A ride machine stands on hollow floor beams, and at each levelling foot something inside the beam must take the foot's M16 stud. The beam is 272 mm wide and 92 mm high inside. Its bottom plate is 4 mm thick, with a 17.5 mm hole on the centre line, and the stud reaches 40 mm up from that plate's underside. The floor is uneven, so one foot may carry half the loaded machine, about 5 kN upward, and 4 mm plate alone would dish. The load should reach the beam's side walls, and the foot must still adjust by turning. Indoor use; 96 are needed a year.

I bridge the beam from wall to wall, so the plate doesn't carry the foot alone. The piece is 270 mm long, which leaves 1 mm at each end for fitting. It is welded to the bottom plate, so the load enters that plate right beside the walls. It is laser-cut from 16 mm S235, which welds readily to the beam, and tapped M16 in the middle.

Taken as a simple bar, 5 kN at mid-span gives 5,000 × 270 / 4 = 337,500 N mm. Beside the thread, (70 − 16) mm of width and 16 mm of thickness give 2,304 mm³, so 146 MPa, without counting the plate's help. Bending fades towards the walls, so the outline tapers from 70 mm to 30 mm.

Plate and boss take up 20 mm of the stud, so the foot can be wound out 20 mm before any thread in the boss is lost.

CAD program (FreeCAD, mm):

```python
"""Foot boss."""

import FreeCAD as App
import Part
from FreeCAD import Vector

PLATE = 4
LEG_W = 280
SOLE_T = 16
PAD_W = LEG_W - 2 * PLATE - 2
SIDES = (1, -1)


def make_foot_boss():
    points = [Vector(s * x, s * y, 0) for s in SIDES for x, y in ((15, -PAD_W / 2), (35, 0), (15, PAD_W / 2))]
    boss = Part.Face(Part.makePolygon(points + points[:1])).extrude(Vector(0, 0, SOLE_T))
    corners = [e for e in boss.Edges if e.BoundBox.ZLength > SOLE_T / 2 and abs(e.CenterOfMass.y) > PAD_W / 4]
    boss = boss.makeFillet(5, corners)
    return boss.cut(Part.makeCylinder(16 / 2, SOLE_T))


result = make_foot_boss()
Part.show(result)
```
